- Holds the bearing of a robot's turning tool flange under the wrist. Datum: wrist centre, z up along the flange axis.
- Wrist body above: face at z -37.5, 60 mm across, six M2.5 threads on a 55 circle. A gear ring, 50 mm outside, stands 2 mm out of it and is the centring feature.
- Crossed roller bearing: 41 mm outside, z -55.2 to -47.2, pressed down by a spacer ring of nearly the same diameter that reaches up to the gear ring.
- Shaft seal: 37 mm outside, 4 mm wide, below the bearing.
- Turning flange: 40 mm across, back face at z -59.5.
- Fixed vacuum collar: 47 mm bore, rests at z -56 on six feet, three M2.5 screws on a 53.5 circle. The gaps between the feet are 4.5 mm high and lie under the wrist's six threads, with room for the heads of this piece's screws.
- Tilting load: 19 N m at peak.
- Yearly need: 1,000.

Gear ring, bearing and seal must share one axis, so I turn this piece from 6061-T6 and bore all three seats in one chucking. At the top, a 50 mm bore fits over the gear ring and centres the housing. Next comes the bearing seat at 41.01 mm, in which the outer ring slides, and then the 37 mm seal seat. The step between those two is a 2 mm shoulder that carries the bearing.

The outside is 60 mm, flush with the wrist. Below z -56 it steps down to a 46.96 mm nose that centres the vacuum collar. The nose ends 0.2 mm above the turning flange.

Six 2.9 mm holes on the 55 circle leave about 1 mm of wall on each side. At 19 N m the most loaded screw sees 4 x 19 / (6 x 0.055) = 230 N, which an M2.5 carries easily. Three blind M2.5 threads for the collar stand between them. Only the 60 mm outside is painted. The nose, the faces at z -37.5 and -56 and the bores are masked, since the nose has just 0.02 mm of play a side in the collar.

The model, in CadQuery:

```python
"""J6 housing."""

import cadquery as cq

WRIST = 65
SLIP = 0.04
FLOAT = 0.01
SHIM_SHEET = 1.21
PITCH = {2.5: 0.45, 3: 0.5, 4: 0.7, 5: 0.8, 6: 1, 8: 1.25}
CLEAR = {2.5: 2.9, 3: 3.4, 4: 4.5, 5: 5.5, 6: 6.6}
SET_OD = 50
SET_RING = 4.5
SET_LENGTH = 11
FLANGE_BEARING = (25, 41, 8)
FLANGE_SEAL = (30, 37, 4)
SWIVEL_SEAL = (40, 47, 4)

BARREL = 60
J6_SEAT = -35
BARREL_SEAM = -37.5
BARREL_END = -56
BARREL_PCD = 55
J6_BEARING_Z = J6_SEAT - SET_LENGTH - SHIM_SHEET
FLANGE_T = 5.5
SWIVEL_PCD = 53.5
EDGE = 0.3  # chamfer on each outside corner

J6_LIP, FLANGE_BACK = J6_BEARING_Z - FLANGE_BEARING[2], -WRIST + FLANGE_T
J6_NOSE = FLANGE_BACK + 0.2
SET_FLOOR = J6_SEAT - SET_RING - 4

spigot_r = (SWIVEL_SEAL[1] - SLIP) / 2
barrel_r = BARREL / 2
set_r = SET_OD / 2
bearing_r = (FLANGE_BEARING[1] + FLOAT) / 2
seal_r = FLANGE_SEAL[1] / 2

# half section (radius, z): up the outside, then down the bore
J6_HOUSING = [
    (spigot_r - EDGE, J6_NOSE),
    (spigot_r, J6_NOSE + EDGE),
    (spigot_r, BARREL_END),
    (barrel_r - EDGE, BARREL_END),
    (barrel_r, BARREL_END + EDGE),
    (barrel_r, BARREL_SEAM - EDGE),
    (barrel_r - EDGE, BARREL_SEAM),
    (set_r + EDGE, BARREL_SEAM),
    (set_r, BARREL_SEAM - EDGE),
    (set_r, SET_FLOOR),
    (bearing_r + EDGE, SET_FLOOR),
    (bearing_r, SET_FLOOR - EDGE),
    (bearing_r, J6_LIP),
    (seal_r + EDGE, J6_LIP),
    (seal_r, J6_LIP - EDGE),
    (seal_r, J6_NOSE + EDGE),
    (seal_r + EDGE, J6_NOSE),
]


def bolt_holes(n, pcd, start, d, depth):
    """A bolt circle of holes, running up from the end of the barrel."""
    return (
        cq.Workplane("XY", origin=(0, 0, BARREL_END))
        .polarArray(pcd / 2, start, 360, n)
        .circle(d / 2)
        .extrude(depth)
    )


housing = cq.Workplane("XZ").polyline(J6_HOUSING).close().revolve(360, (0, 0, 0), (0, 1, 0))

# screws
housing = housing.cut(bolt_holes(6, BARREL_PCD, 30, CLEAR[2.5], BARREL_SEAM - BARREL_END))

# swivel collar: thread, then the tapping drill beyond it
housing = housing.cut(bolt_holes(3, SWIVEL_PCD, 0, 2.5, 7))
housing = housing.cut(bolt_holes(3, SWIVEL_PCD, 0, 2.5 - PITCH[2.5], 7 + 2 * PITCH[2.5]))

result = housing
```
